This part carries one driven wheel of a 54 kg indoor robot and slides up and down with it, 12 mm each way, on two vertical 12 mm rods. Measured from the axle line and the tyre's centre plane, the rods stand 38 mm ahead and behind and 75 mm inboard, in sealed ball bushes of 21 x 57 mm; a 23 mm coil spring presses down 64 mm inboard; a motor plate closes the outboard side 48 mm inboard; and at mid-travel the stops lie 43 mm above the axle and 40 mm below it. It holds a 15 mm axle in two sealed 6202 bearings (35 x 11 mm) against 183 N up and 160 N fore and aft at the tyre, and 419 N of belt pull 27.5 mm inboard; we need 24 a year.

Two bearings in line, two bushes square to them and a spring seat all have to agree, so I mill them into one block of 6061. Taking 12 mm of travel off each stop leaves 31 mm above the axle and 28 mm below it.

Both bearings sit in a single 35 mm bore cut from the outboard side, which keeps them in line. A 4 mm lip with a 28 mm hole stops the inner one, and the motor plate closes the other end on four M5 threads. At 48 mm long, the block sets the bearings 33 mm apart. The outer one then takes about 1,270 N from tyre and belt together, a third of what a 6202 bears at rest.

The bush seats are 21.04 mm, to leave room for adhesive, and end on a 2 mm floor with a 16 mm hole for the rod. About 10 mm of metal remains between each seat and the bearing bore. A pocket 24 mm wide and 6 mm deep centres the spring.

CAD program (CadQuery, mm):

```python
"""Bearing block. Both 6202 seats in one bore, a ball bush on either side of it and the spring over it.

The origin is on the axle line at the robot's middle, 134 mm inboard of the tyre's centre plane; z points outboard, y up and x fore and aft.
"""

import cadquery as cq

FLOOR_Z = 122
FLOOR_T = 4
WHEEL_D = 150
BEARING_D = 35
BLOCK_IN, BLOCK_OUT, BLOCK_W, BLOCK_BELOW, BLOCK_LIP, LIP_D = 38, 86, 106, 28, 4, 28
PLATE_SCREW_X = 26
PLATE_SCREW_Y = (5, -19)
PLATE_THREAD = 12
INNER_BEARING_Z = BLOCK_IN + BLOCK_LIP
TRAVEL = 12  # up and down; the foot or the crest of a 5 degree ramp takes 9
BLOCK_ABOVE = FLOOR_Z - FLOOR_T - TRAVEL - WHEEL_D / 2
ROD_X = 38
ROD_Z = 59
BUSH_L = 57
BUSH_SEAT = 21.04
BUSH_LIP_D = 16
SPRING_Z, SPRING_SEAT, SPRING_SINK = 70, 24, 6
TAP_DRILL = {4: 3.3, 5: 4.2, 6: 5.0, 12: 10.2}
PITCH = {3: 0.5, 4: 0.7, 5: 0.8, 6: 1.0, 12: 1.75}
BREAK = 0.5  # lead-in on turned and milled edges


def pair(x, y=0):
    return [(x, y), (-x, y)]


def tapped_hole(points, size, depth):
    """A blind thread at each current location, drilled three pitches deeper."""
    return points.cboreHole(TAP_DRILL[size], size, depth, depth + 3 * PITCH[size])


PLATE_SCREWS = [p for y in PLATE_SCREW_Y for p in pair(PLATE_SCREW_X, y)]

block = (
    cq.Workplane("XY", origin=(0, (BLOCK_ABOVE - BLOCK_BELOW) / 2, BLOCK_IN))
    .box(BLOCK_W, BLOCK_ABOVE + BLOCK_BELOW, BLOCK_OUT - BLOCK_IN, centered=(True, True, False))
    .faces(">Z")
    .workplane(origin=(0, 0, 0))
    .pushPoints([(0, 0)])
    .cboreHole(LIP_D, BEARING_D, BLOCK_OUT - INNER_BEARING_Z)
)
block = block.faces(">Z").edges("%CIRCLE").chamfer(BREAK)
block = tapped_hole(
    block.faces(">Z").workplane(origin=(0, 0, 0)).pushPoints(PLATE_SCREWS), 5, PLATE_THREAD
)
block = (
    block.faces(">Y")
    .workplane(origin=(0, 0, 0))
    .pushPoints(pair(ROD_X, ROD_Z))
    .cboreHole(BUSH_LIP_D, BUSH_SEAT, BUSH_L)
)
block = (
    block.faces(">Y")
    .workplane(origin=(0, 0, 0))
    .pushPoints([(0, SPRING_Z)])
    .hole(SPRING_SEAT, SPRING_SINK)
)
block = block.faces(">Y").edges("%CIRCLE").chamfer(BREAK)

result = block
```
